Design the frame-side half of a rotor arm's folding joint. Datum: tube axis at the joint plane, x outboard, z up.

- Arm tube: 35 mm outside, 33 mm bore, ending at x = -42. Two 4 mm rivets enter at x = -52, top and bottom.
- Hinge pin: hardened, 5 × 24 mm, along z at y = 12, centred on z = 0.
- Outer half: bears on your face at x = 0 and swings 135° toward +y. Its knuckle, 5.5 mm in radius, fills z = -7.5 to 6.35; disc springs need 1.15 mm above it, within 0.02 mm per face.
- Lock nut: M42 × 1.5, from outboard, 46 mm outside at its mouth. Tight, its thread covers x = -21 to -9.5.
- Cable plugs: a 22 mm passage centred on y = -5.5.

In flight it takes 45 N m and 140 N, outdoors among farm chemicals. Quantity: 600 a year.

Most of this shape is round, so it is turned from 6061-T6 bar and then milled for the hinge. Hard anodising protects the thread and rubbing faces.

A 32.8 mm spigot, 30 mm long, leaves 0.1 mm all round for adhesive in the tube. Its 29 mm bore saves weight and stops 11 mm short of the joint, leaving a solid end for the stop face. The 22 mm cable way passes through that end and is chamfered at the joint face.

A 15 mm slot takes the knuckle and its springs. The ears are 4.5 mm thick at the pin, and their 4.98 mm holes grip it. Beyond the pin the end is cut back 67.5°, half the fold; the outer half needs the same. This cut interrupts the M42 thread on the folding side.

A 46 mm collar, 1 mm behind the tightened nut, matches its mouth.

The part in FreeCAD (millimetres):

```python
"""Hinge fork."""

import math
import FreeCAD as App
import Part
from FreeCAD import Vector

BOND = 0.1  # play of a bonded seat
MILLED_R = 3.2  # inside corners
TUBE_D = 35
TUBE_WALL = 1
FOLD, PIN_Y, PIN_D, PIN_L, KNUCKLE_R, KNUCKLE_ROOM = 135, 12, 5, 24, 5.5, 8.5
PIN_SPOT_D = 7
PIN_PRESS = 0.02
FORK_SLOT = 15
FORK_SLOT_Y = 4
BARREL_D, SPIGOT_D, HINGE_BORE, HINGE_WEB, WAY_D, WAY_Y, WAY_EDGE = 39.92, TUBE_D - 2 * TUBE_WALL - 2 * BOND, 29, 11, 22, -5.5, 1
FORK_END = -72
FORK_TUBE = -42
FORK_COLLAR = -22
FORK_RIVET = -52
COLLAR_D = 46
RIVET_HOLE = 4.1
LOCK_D = 42
THREAD_FROM = -19.5
THREAD_TO = -9.5
# The blank runs 1 mm past the knuckle, which is then cut to its round.
FORK_TURNED = [(SPIGOT_D - 1, FORK_END), (SPIGOT_D, FORK_END + 1), (SPIGOT_D, FORK_TUBE), (37, FORK_TUBE), (39, FORK_COLLAR - 8), (COLLAR_D, FORK_COLLAR - 4), (COLLAR_D, FORK_COLLAR),
               (BARREL_D, FORK_COLLAR), (BARREL_D, THREAD_FROM), (LOCK_D, THREAD_FROM), (LOCK_D, THREAD_TO - 1), (BARREL_D, THREAD_TO), (BARREL_D, KNUCKLE_R + 1)]


def heading(bearing):
    a = math.radians(bearing)
    return Vector(math.cos(a), math.sin(a), 0)


def turn(outside):
    """Revolves a turned outline about X."""
    outline = [(0, outside[0][1]), *outside, (0, outside[-1][1])]
    points = [Vector(s, 0, d / 2) for d, s in outline]
    half = Part.Face(Part.makePolygon(points + points[:1]))
    return half.revolve(Vector(0, 0, 0), Vector(1, 0, 0), 360)


def bore(shape, d, start, direction, depth):
    return shape.cut(Part.makeCylinder(d / 2, depth, Vector(*start), Vector(*direction)))


def holes(shape, d, points, top, depth):
    for x, y in points:
        shape = bore(shape, d, (x, y, top), DOWN, depth)
    return shape


DOWN = (0, 0, -1)


def knuckle_plan(side, end):
    """Stop face, knuckle and folding face of the hinge half on that side of the joint."""
    pin = Vector(0, PIN_Y, 0)
    slope = heading(90 - FOLD / 2)
    reach = math.sqrt((KNUCKLE_R + MILLED_R) ** 2 - MILLED_R ** 2)

    def corner(along, out):
        """Start, middle and end of the inside corner from a flat face to the knuckle."""
        flat = pin + along * reach
        center = flat + out * MILLED_R
        tangent = pin + (center - pin) * (KNUCKLE_R / (KNUCKLE_R + MILLED_R))
        middle = center + ((flat + tangent) * 0.5 - center).normalize() * MILLED_R
        return flat, middle, tangent

    fold = corner(Vector(side * slope.x, slope.y, 0), Vector(-side * slope.y, slope.x, 0))
    stop = corner(Vector(0, -1, 0), Vector(-side, 0, 0))
    top = PIN_Y + slope.y * COLLAR_D
    outline = Part.makePolygon([stop[0], Vector(0, -COLLAR_D, 0), Vector(end, -COLLAR_D, 0), Vector(end, top, 0),
                                Vector(side * slope.x * COLLAR_D, top, 0), fold[0]])
    arcs = [Part.Arc(*fold).toShape(),
            Part.Arc(fold[2], pin + Vector(-side * KNUCKLE_R, 0, 0), stop[2]).toShape(),
            Part.Arc(*stop[::-1]).toShape()]
    return Part.Face(Part.Wire(outline.Edges + arcs))


def knuckle(shape, side, end):
    """Shapes the hinge end of a turned blank, with its cable way and pin seats."""
    plan = knuckle_plan(side, end)
    plan.translate(Vector(0, 0, -COLLAR_D))
    shape = shape.common(plan.extrude(Vector(0, 0, 2 * COLLAR_D)))
    shape = bore(shape, HINGE_BORE, (end, 0, 0), (-side, 0, 0), abs(end) - HINGE_WEB)
    shape = bore(shape, WAY_D, (-side * KNUCKLE_R, WAY_Y, 0), (side, 0, 0), KNUCKLE_R + HINGE_WEB + 1)
    shape = bore(shape, WAY_D + 2 * WAY_EDGE, (0, WAY_Y, 0), (-side, 0, 0), KNUCKLE_R)
    shape = shape.cut(Part.makeCone(WAY_D / 2 + WAY_EDGE, WAY_D / 2, WAY_EDGE, Vector(0, WAY_Y, 0), Vector(side, 0, 0)))
    for up in (-1, 1):
        shape = bore(shape, PIN_SPOT_D, (0, PIN_Y, up * PIN_L / 2), (0, 0, up), PIN_L)
    return shape


part = turn(FORK_TURNED)
part = knuckle(part, -1, FORK_END)

x, r = -KNUCKLE_ROOM, FORK_SLOT / 2
slot_end = FORK_SLOT_Y + BARREL_D / 2
slot = Part.Wire([
    Part.Arc(Vector(x, FORK_SLOT_Y, r), Vector(x, FORK_SLOT_Y - r, 0), Vector(x, FORK_SLOT_Y, -r)).toShape(),
    Part.LineSegment(Vector(x, FORK_SLOT_Y, -r), Vector(x, slot_end, -r)).toShape(),
    Part.Arc(Vector(x, slot_end, -r), Vector(x, slot_end + r, 0), Vector(x, slot_end, r)).toShape(),
    Part.LineSegment(Vector(x, slot_end, r), Vector(x, FORK_SLOT_Y, r)).toShape(),
])
part = part.cut(Part.Face(slot).extrude(Vector(2 * KNUCKLE_ROOM, 0, 0)))

part = holes(part, PIN_D - PIN_PRESS, [(0, PIN_Y)], PIN_L, 2 * PIN_L)
part = holes(part, RIVET_HOLE, [(FORK_RIVET, 0)], TUBE_D, 2 * TUBE_D)

result = part.removeSplitter()
Part.show(result)
```
